- Carries one finger of an air gripper and slides 8 mm outward. Origin: gripper axis at the guide slot's floor, jaw closed.
- Guide: T-slot 24.4 mm wide and 10.00 high, then 12.00 wide up to the body's front at 17. The body's radius is 43.
- Drive: a cam hook, 14.5 mm wide on a 4 mm stem, its faces 36.2° from the axis. Square from the origin, its pulling face lies at 9 mm and its pushing face at 13.84. It rises 11.2 mm; its top goes from 4.6 to 15.8. Force: 1,480 N pulling, 1,580 N pushing.
- A cover's underside lies at 16. Its notch starts 14 mm from the axis and should stay shut as the jaw opens.
- Finger: seat at 21, width 12 h9, 6 H9 key at 29 from the axis, M5 at 20.5 and 37.5.
- Grip: 602 N closing or 644 N opening, 30 mm above the seat.
- Greased, no oil in the air; 3,000 a year.

The grip point stands far above the guide, so length in the slot matters most. The foot runs from 1 to 43 mm, 24 mm wide and 9.96 thick, and keeps about 29 mm guided on the floor when fully out.

When closed, only 4.6 mm of hook is engaged, which gives 44 mm² of lip. Fully open, the foot's top leaves 40 mm², and 1,480 N presses it with 37 MPa. So the jaw is C45, milled from flat bar and hardened, then ground on guides and finger pads and phosphated. The oblique recess is milled to size and left as hardened, since a wheel cannot reach inside; 0.2 mm of backlash allows for that.

The lips are 5.5 mm thick, and the recess has 1 mm root radii. Their acute ends are blunted. A tongue reaches inward under the cover to 6.5 mm from the axis; with the jaw open it shuts all but 0.5 mm of the notch. The keyway is 3 mm deep, between two pads of equal height.

The model, in CadQuery:

```python
"""Jaw. Its origin is the middle of the T-slot's floor, with the jaw closed."""

from math import atan, cos, degrees, radians, sin, tan
import cadquery as cq

PLAY = 0.04  # off the ground steel, across each sliding pair of faces
DRILL_POINT = 140
PITCH = {3: 0.5, 5: 0.8, 6: 1, 8: 1.25}  # ISO metric coarse
JAW_STROKE = 8
PISTON_STROKE = 11.2  # sweeps 34.9 cm3 opening and 32.7 closing, beside the dead space
BACKLASH = 0.2  # at the jaw: the faces inside a hook are milled to size and stay as hardened
RAMP = degrees(atan((JAW_STROKE + BACKLASH) / PISTON_STROKE))  # from the axis
NOSE_AT = 3.5  # the jaw's sloping nose, square from the middle of the T-slot's floor
LIP_T, WING_T = 5.5, 5  # the jaw's lips, and the cam's wings behind them
HOOK_W, STEM_W = 14.5, 4  # the T-section of a hook
ROOT_R = 1  # at the roots of lips and wings
TIP_CUT, TIP_R = 0.25, 1.5  # blunts the acute ends of lips and wings, and runs out round on the lips
LIP_AT = NOSE_AT + LIP_T
RAMP_AT = LIP_AT + WING_T
BODY_D, BODY_H = 86, 62
BODY_R = BODY_D / 2
NECK_W = 12  # 12 h9 locates the finger sideways
FOOT_W = 24
FOOT_T = 10
SLOT_Z, TOP_Z = 45, 66
JAW_GAP = 30
JAW_IN, JAW_OUT, JAW_H = JAW_GAP / 2, BODY_R, TOP_Z - SLOT_Z
KEY_W, KEY_DEPTH, KEY_X = 6, 3, (JAW_IN + JAW_OUT) / 2  # 6 H9 locates the finger lengthways
FINGER_THREAD, FINGER_PITCH = 5, 17
FINGER_DEPTH, FINGER_DRILLED = 10, 12.5
FINGER_SINK = 5.8
FINGER_HOLES = [(KEY_X + i * FINGER_PITCH / 2, 0) for i in (-1, 1)]
JAW_EDGE = 0.5
JAW_TIP = 1  # from the axis to the foot's inner end
TONGUE_TIP = 6.5  # from the axis to the tongue that shuts the cover's notch
COVER_T = 1
COVER_Z = BODY_H - COVER_T
UNDER_COVER_Z = COVER_Z - 0.2  # as far forward as cam and jaw tongues come


def tap_drill(thread):
    return round(thread - PITCH[thread], 1)


def drill_tip(d):
    return d / 2 / tan(radians(DRILL_POINT / 2))


def blind_hole(d, depth, core, drilled, sink):
    """The room of a countersunk hole that is drilled, then tapped or reamed, from its mouth down."""
    return (
        cq.Workplane("XZ")
        .polyline([(0, 0), (sink / 2, 0), (d / 2, (d - sink) / 2), (d / 2, -depth), (core / 2, -depth),
                   (core / 2, -drilled), (0, -drilled - drill_tip(core))])
        .close()
        .revolve(360, (0, 0, 0), (0, 1, 0))
    )


def tapped_hole(thread, depth, drilled, sink):
    return blind_hole(thread, depth, tap_drill(thread), drilled, sink)


def slope(at):
    """The plane of a wedge face, so far from the origin: its x lies across the jaw, its y up the slope."""
    normal = cq.Vector(cos(radians(RAMP)), 0, sin(radians(RAMP)))
    return cq.Plane(origin=normal * at, xDir=(0, 1, 0), normal=normal)


neck = NECK_W - PLAY
from_end = (False, True, False)

# Foot and neck
jaw = (
    cq.Workplane("XY", origin=(JAW_TIP, 0, PLAY / 2))
    .box(JAW_OUT - JAW_TIP, FOOT_W, FOOT_T - PLAY, centered=from_end)
    .edges("|X")
    .chamfer(JAW_EDGE)
)
jaw = jaw.union(
    cq.Workplane("XY", origin=(JAW_IN, 0, PLAY / 2))
    .box(JAW_OUT - JAW_IN, neck, JAW_H - PLAY / 2, centered=from_end)
)

# Keyway between the two pads
keyway = cq.Workplane("XY", origin=(KEY_X, 0, JAW_H)).rect(KEY_W, FOOT_W).extrude(-KEY_DEPTH)
jaw = jaw.cut(keyway).edges(">Z").chamfer(JAW_EDGE)

# Finger threads
finger_hole = tapped_hole(FINGER_THREAD, FINGER_DEPTH, FINGER_DRILLED, FINGER_SINK)
for x, y in FINGER_HOLES:
    jaw = jaw.cut(finger_hole.translate((x, y, JAW_H)))

# Tongue under the cover, and the lead-ins for the T-slot
tongue = (
    cq.Workplane("XY", origin=(TONGUE_TIP, 0, UNDER_COVER_Z - SLOT_Z - FOOT_T))
    .box(JAW_IN - TONGUE_TIP, neck, FOOT_T, centered=from_end)
    .edges("|Z and <X")
    .chamfer(JAW_EDGE)
)
lead_in = (
    cq.Workplane("XZ", origin=(JAW_TIP, 0, FOOT_T - PLAY / 2))
    .polygon(4, 2 * JAW_EDGE)
    .extrude(FOOT_W, both=True)
)
jaw = jaw.union(tongue).cut(lead_in)

# Sloping nose and the oblique T-recess for the cam's hook
jaw = jaw.cut(cq.Workplane(slope(NOSE_AT)).rect(BODY_D, BODY_D).extrude(-BODY_R))
wings = (
    cq.Workplane(slope(RAMP_AT))
    .transformed(rotate=(90, 0, 0))
    .placeSketch(
        cq.Sketch()
        .push([(0, -WING_T / 2)])
        .rect(HOOK_W + 2 * ROOT_R, WING_T)
        .reset()
        .vertices()
        .fillet(ROOT_R)
    )
    .extrude(BODY_R, both=True)
)
stem = (
    cq.Workplane(slope(RAMP_AT))
    .transformed(rotate=(90, 0, 0))
    .center(0, -RAMP_AT / 2)
    .rect(STEM_W + 2 * ROOT_R, RAMP_AT)
    .extrude(BODY_R, both=True)
)
jaw = jaw.cut(wings.union(stem))

# Blunt ends of the lips
tips = (
    cq.Workplane(slope(LIP_AT + ROOT_R))
    .center(0, TIP_CUT - LIP_AT * tan(radians(RAMP)) - TIP_R)
    .slot2D(HOOK_W + ROOT_R, 2 * TIP_R)
    .extrude(-LIP_T)
)
result = jaw.cut(tips)
```
